The moving half of a spring clamp holds phones 55 to 85 mm wide and up to 14 mm thick. It slides in a tray 57 mm long and 8 mm thick, open to the rear and closed there by a 2 mm cover, whose channels are 6.2 mm deep and reach from 2.5 to 13.6 mm either side of the middle. The tray's end wall, 2 mm thick, has openings from 8.2 to 12.3 mm on each side. Two springs, 5.5 mm across on 2.5 mm rods, lie 5.5 mm off the middle, at half the channels' depth, and push from that wall toward the tray's foot, with 14.3 N together when open. Travel is 30 mm and must end in a stop. A 1 mm pad covers the gripping face. One hand opens the clamp, with up to 24 N at the jaw's front edge. 200,000 a year.

Both springs must be squeezed as the jaw is pulled out, so two rails run down the tray and turn inward at the end as feet. Slots in the feet let the rods pass. Shoulders 1.3 mm wide on the rails meet the end wall after 30 mm and stop the jaw.

The rails are 3.5 × 5.8 mm, and 3.35 mm wide where they meet the jaw. A 24 N pull at the front edge, 22 mm from their middle, bends the pair with 528 N mm, about 14 MPa there, which ABS carries easily.

The jaw is 37 mm wide and reaches 25 mm forward. Its sloped lip draws the phone in and keeps it from falling out. A 7 mm tab behind the rails gives the fingers a second hold, close to the rails' line, so the jaw lifts without cocking. The mould parts at the rails' flat back, and two slides form the throat under the lip. They can't reach between the rails, so there the rear half must fill the space under the lip. With the same draft all along, the rails' inner faces would lean against its pull by 0.06 mm a side; over their first 2.5 mm they are drafted the other way, 0.6° a side, so that the gap widens to the rear. This takes up to 0.15 mm off each rail.

The part in FreeCAD (millimetres):

```python
"""Sliding jaw. Its two rails run along +y; their feet carry the springs, and their shoulders stop the jaw."""

import math

import FreeCAD as App
import Part
from FreeCAD import Vector

WALL, DRAFT, RIB_DRAFT = 2, 1, 0.6
JAW_W, JAW_T, JAW_LIP = 37, 2.6, 2.3
JAW_REACH, JAW_THROAT, THUMB, PAD_T = 25, 22, 7, 1
CHANNEL = 6.2
SPINE = 5
SPAN_MIN, SPAN_MAX, PLAY = 55, 85, 0.2  # phones that it takes
RAIL_X, RAIL_W, RAIL_STOP, FOOT_T = 8.5, 3.5, 1.3, 3
ROD_D = 2.5
BODY_L = SPAN_MIN + 2 * PAD_T
SPRING_X = (SPINE / 2 + RAIL_X) / 2


def mirrored(*half):
    """A closed outline from its right half."""
    return [(x, y) for x, y in half] + [(-x, y) for x, y in reversed(half) if x]


def drafted(outline, height, angle):
    """A prism on a counterclockwise outline. Its walls lean inward, and cones round its inner corners."""
    inset = height * math.tan(math.radians(angle))
    up = Vector(0, 0, height)
    points = [Vector(x, y, 0) for x, y in outline]
    following = points[1:] + points[:1]
    inward = [Vector(a.y - b.y, b.x - a.x, 0).normalize() for a, b in zip(points, following)]

    faces = [Part.Face(Part.makePolygon(points + points[:1]))]
    corners = []  # where the top edges arrive at each corner and leave it
    for i, point in enumerate(points):
        before, after = inward[i - 1], inward[i]
        if before.cross(after).z > 0:
            tip = point + up + (before + after) * (inset / (1 + before.dot(after)))
            corners.append((tip, tip))
        else:
            arrive, leave = point + up + before * inset, point + up + after * inset
            corners.append((arrive, leave))
            turn = math.degrees(after.getAngle(before))
            faces.append(Part.makeLine(point, leave).revolve(point, Vector(0, 0, 1), turn))

    rim = []
    for i, point in enumerate(points):
        j = (i + 1) % len(points)
        arrive, leave = corners[i]
        if inward[i - 1].cross(inward[i]).z < 0:
            middle = point + up + (inward[i - 1] + inward[i]).normalize() * inset
            rim.append(Part.Arc(arrive, middle, leave).toShape())
        rim.append(Part.makeLine(leave, corners[j][0]))
        faces.append(Part.Face(Part.makePolygon([point, points[j], corners[j][0], leave, point])))
    faces.append(Part.Face(Part.Wire(rim)))
    return Part.Solid(Part.Shell(faces))


def jaw():
    """Its gripping face lies on y = 0, its lip rises toward +y, and it reaches forward along z."""
    part = drafted(
        mirrored((JAW_W / 2 - 0.5, -JAW_T - 0.15), (JAW_W / 2, -JAW_T + 0.4), (JAW_W / 2, 0), (JAW_W / 2 - 2.5, JAW_LIP + 0.2)),
        JAW_REACH,
        RIB_DRAFT,
    )
    # the lip's slope draws the phone in
    profile = [(0, 0), (JAW_LIP + 1, 0), (JAW_LIP + 1, JAW_THROAT + 1.5), (0, JAW_THROAT), (0, 0)]
    throat = Part.Face(Part.makePolygon([Vector(-JAW_W, y, z) for y, z in profile])).extrude(Vector(2 * JAW_W, 0, 0))
    plan = Part.makeBox(JAW_W + 0.2, 2 * (JAW_T + 1), JAW_REACH, Vector(-JAW_W / 2 - 0.1, -JAW_T - 1, 0))
    top_sides = [
        e for e in plan.Edges
        if all(abs(v.Z - JAW_REACH) < 1e-6 for v in e.Vertexes) and abs(e.Vertexes[0].X - e.Vertexes[1].X) < 1e-6
    ]
    plan = plan.makeFillet(4.5, top_sides)
    return part.cut(throat).common(plan)


def rod_slots(start, end, play=0):
    """Slots for the springs' rods, open to the rear"""
    r = ROD_D / 2 + play
    centre = Vector(SPRING_X, start, CHANNEL / 2)
    right, left = centre + Vector(r, 0, 0), centre + Vector(-r, 0, 0)
    arch = Part.Arc(right, centre + Vector(0, 0, r), left).toShape()
    sides = Part.makePolygon([left, centre + Vector(-r - 0.1, 0, -CHANNEL), centre + Vector(r + 0.1, 0, -CHANNEL), right])
    slot = Part.Face(Part.Wire([arch] + sides.Edges)).extrude(Vector(0, end - start, 0))
    return slot.fuse(slot.mirror(Vector(0, 0, 0), Vector(1, 0, 0)))


end, outer, stop = BODY_L - 2 * PLAY, RAIL_X + RAIL_W, WALL + SPAN_MAX - SPAN_MIN
# the mould's rear half fills this space, so the gap between the rails widens to the rear here
under_lip = drafted(mirrored((RAIL_X + 0.15, -2), (RAIL_X + 0.15, JAW_LIP + 0.2)), CHANNEL, RIB_DRAFT)
rail = drafted(
    [(RAIL_X, -1), (outer, -1), (outer, stop), (outer + RAIL_STOP, stop), (outer + RAIL_STOP, end), (SPINE / 2 + 0.3, end),
     (SPINE / 2 + 0.3, end - FOOT_T), (RAIL_X, end - FOOT_T)],
    CHANNEL - 2 * PLAY,
    RIB_DRAFT,
)
rails = rail.fuse(rail.mirror(Vector(0, 0, 0), Vector(1, 0, 0)))
rails = rails.cut(rod_slots(end - FOOT_T - 1, end + 1, PLAY).translated(Vector(0, 0, -PLAY))).cut(under_lip)

# a tab behind the rails lifts the jaw without cocking it
tab_r = 0.8
core = Part.makePlane(2 * (outer - tab_r), JAW_T - PLAY - 2 * tab_r, Vector(-outer + tab_r, -JAW_T + tab_r, 0))
tab_root = core.makeOffset2D(tab_r)
tab_tip = core.makeOffset2D(tab_r - THUMB * math.tan(math.radians(DRAFT))).translated(Vector(0, 0, -THUMB))
tab = Part.makeLoft([tab_root.Wires[0], tab_tip.Wires[0]], True, True)

result = rails.fuse(jaw()).fuse(tab).removeSplitter()
Part.show(result)
```
